A line marker on a teleprinter's front face slides up and down a 4.8 mm rod, and this bracket holds the rod with its axis 9 mm from the bracket's seat on the face. The rod goes in from the top through the marker's slider, which is 24 mm long and must travel at least 42 mm; the rod's lower end is knurled to 3.54 mm over 2.5 mm and has to hold there. A spring's wire skid presses on the bracket with about 8 N, along a track 5 mm to the right of the rod's axis, and a finger may push the slider against either end with 10 N. A paper tray lies just below. The air is dry, and the need is 1,200 a year.

The rod needs a support at each end and the skid needs a track between them; one U-shaped strip gives all three. It is DC01, 1.52 mm thick, laser cut, bent, tumbled and zinc plated, since paint would wear off under the skid.

It is 82 mm long over its ears. Less two thicknesses and the 24 mm slider, that leaves 55 mm of travel. The 13 mm width carries the skid's track with 1.5 mm of metal beside it.

The holes differ. The lower one is drilled 3.5 mm, so the knurl is a press fit and the rod's shoulder stops on the ear. The upper one is 5.2 mm and lets the 4.8 mm rod pass freely. The ears are 14 mm high, with 3 mm corner radii.

Two 3 mm holes in the floor take press-in studs, 66 mm apart. They decide the steel, as common steel studs need sheet of 150 HB at most to seat and hold. DC01 has 270 to 410 MPa, about 80 to 120 HB. S355 is too hard for them: in sheet this thin it has 510 to 680 MPa, about 150 to 200 HB. Its strength isn't needed either: a 10 N push at the rod gives 10 x 9 / 5 = 18 MPa in an ear, which is little for DC01, as it yields at 140 MPa or more.

The model, in FreeCAD:

```python
"""Rod bracket. Its seat is at z = 0 and z points out of the face; y runs up the face from the lower ear."""

import FreeCAD as App
import Part
from FreeCAD import Vector

LUG_T = 1.52  # 16 gauge DC01, soft enough for the press-in studs
CLINCH_STUD = 3
ROD_OUT = 9
ROD_FIT = 3.5
ROD_CLEAR = 5.2
ROD_BRACKET_L = 82
ROD_BRACKET_W = 13
ROD_STUDS = (8, 74)


def round_bottom(box, r):
    """Round the two bottom edges of a box that run along X."""
    z = box.BoundBox.ZMin
    edges = [e for e in box.Edges if e.BoundBox.ZMax < z + 0.01 and e.BoundBox.XLength > 1]
    return box.makeFillet(r, edges)


def channel(width, leg, depth, t):
    """A U of bent sheet, its back on the XY plane and its legs up; the bends have one thickness inside."""
    outer = Part.makeBox(depth, width, leg, Vector(-depth / 2, 0, 0))
    inner = Part.makeBox(2 * depth, width - 2 * t, leg, Vector(-depth, t, t))
    return round_bottom(outer, 2 * t).cut(round_bottom(inner, t))


bracket = channel(ROD_BRACKET_L, ROD_OUT + 5, ROD_BRACKET_W, LUG_T)
top = bracket.BoundBox.ZMax
corners = [e for e in bracket.Edges if e.BoundBox.ZMin > top - 0.01 and e.BoundBox.YLength > 1]
bracket = bracket.makeFillet(3, corners)

for s, d in ((0, ROD_FIT), (ROD_BRACKET_L, ROD_CLEAR)):
    bracket = bracket.cut(
        Part.makeCylinder(d / 2, 4 * LUG_T, Vector(0, s - 2 * LUG_T, ROD_OUT), Vector(0, 1, 0))
    )
for s in ROD_STUDS:
    bracket = bracket.cut(Part.makeCylinder(CLINCH_STUD / 2, 4 * LUG_T, Vector(0, s, -2 * LUG_T)))

result = bracket
Part.show(result)
```
